Four flat steel springs, 0.8 mm thick and 35 mm high, guide the moving table of a laboratory shaker. Each spring end lies against a metal block, and this part presses it there.

- Two M5 cap screws with 8.5 mm heads pass through part and spring, into or through the block. They stand 17 mm apart, centred on the spring's height.
- The block's face is at least 35 mm high and ends 6 mm from the line through the screws. The spring must start to bend at that edge, on both of its sides. The narrowest block is 12 mm wide.
- The spring bends to and fro 500 times a minute; nothing may notch it at the bending line.
- The joint must hold 7.5 N m, which tries to turn the spring in its own plane, by friction.
- The shortest screws are 12 mm long under the head and need at least 8 mm in the thread.
- Indoors, 5 to 50 °C, damp at times.
- Eight per machine: 16,000 a year.

A spring held by screw heads alone would be pressed at two spots and would bend from no clear line. This plate spreads the force over the whole end. It measures 12 x 35 mm, so its long edge lies 6 mm from the screws, level with the block's edge, and the spring starts to bend at the same line on both sides.

The moment puts 7,500 / 17 = 441 N sideways at each screw, which friction must hold; the slip limit is still to be tested. The plate is 2 mm thick. With the 0.8 mm spring, that leaves 12 - 2.8 = 9.2 mm of the shortest screw for the thread.

Two 5.3 mm holes clear the M5 screws. The outline is symmetrical, so the plate fits any of the eight places either way round.

At 16,000 a year a small blanking die pays, and DC01 sheet stamps easily. Tumbling takes off the burr that could notch the spring, and zinc plating protects the steel from damp.

The part in CadQuery (millimetres):

```python
"""Clamp plate."""

import cadquery as cq

LEAF_H = 35
GRIP, GRIP_SCREWS, GRIP_HOLE, CLAMP_T = 12, [(0, -8.5), (0, 8.5)], 5.3, 2  # M5
corner = 1

result = (
    cq.Workplane("XY")
    .box(GRIP, LEAF_H, CLAMP_T, centered=(True, True, False))
    .edges("|Z")
    .fillet(corner)
    .cut(
        cq.Workplane("XY")
        .pushPoints(GRIP_SCREWS)
        .circle(GRIP_HOLE / 2)
        .extrude(CLAMP_T)
    )
)
```
